Two flat vacuum flange faces, 30 mm across, close to 3.9 mm apart on a metal web, and this part seals between them. It rides round the web in a concave seat of 2.67 mm radius, centred between the faces, with a root 18.9 mm across and lips 20 mm across that it must pass by finger pressure. Squeezed, it must stay inside a clamp groove 34 mm across. Inside is anything from 1e-6 mbar to 1.3 bar absolute of air, nitrogen, argon or helium, with pump oil vapour; outside is room air, at 0 to 120 °C. Users must be able to buy a spare from any seal supplier. Helium leakage must stay under 1e-8 mbar l/s, and we need 5,000 a year.

A spare from any supplier means a standard size. AS568-314, 18.42 x 5.33 mm, stretches 2.6% on the 18.9 mm root and thins to about 5.28 mm, so the closed gap squeezes it 26%. Passing the lips takes about 9% stretch. Squeezed, it bulges to about 31 mm, clear of the clamp.

FKM stands the 120 °C bake and the oil vapour; nitrile would age in the heat, and silicone would pass far more helium.

FKM still misses the helium limit once the line has stood full of helium. At room temperature about 1e-7 mbar l/s soaks through per bar, for 1 cm² of section and 1 cm of path. The squeezed ring offers about 3 cm² and 0.6 cm, so at 1.3 bar it passes 1e-7 x 3 / 0.6 x 1.3 = 6.5e-7 mbar l/s, some 65 times the limit, and more when hot. A short spray test ends before the helium comes through, so it will not show this. At 5e-7 mbar l/s per bar, it keeps to the limit only up to about 0.02 bar of helium at room temperature. No common rubber gets under the limit at this size, and a metal seal, which would, can't stretch over the lips and needs a carrier and clamp to suit. Nothing within the brief cures this, so the lead engineer has to choose for lines that stand full of helium: a metal seal with a new carrier and clamp, or this O-ring with a higher helium limit. The model below is the rubber O-ring, and the miss stands until that is settled.

It is compression moulded at its free size from a loop of cord, with no gate. The plates part on the equator, so the ridge, 0.06 mm high on the outside, stays off the two crowns that seal. A spliced cord would carry its joint across both.

CAD program (build123d, mm):

```python
"""O-ring."""

from build123d import *

ORING_ID = 18.42
CORD_D = 5.33
SEAM_R = 0.06  # mould parting line, clear of both sealing bands
ORING_OD = ORING_ID + 2 * CORD_D

with BuildPart() as o_ring:
    with BuildSketch(Plane.XZ):
        with Locations(((ORING_ID + CORD_D) / 2, 0)):
            Circle(CORD_D / 2)
        with Locations((ORING_OD / 2, 0)):
            Circle(SEAM_R)
    revolve(axis=Axis.Z)

result = o_ring.part
```
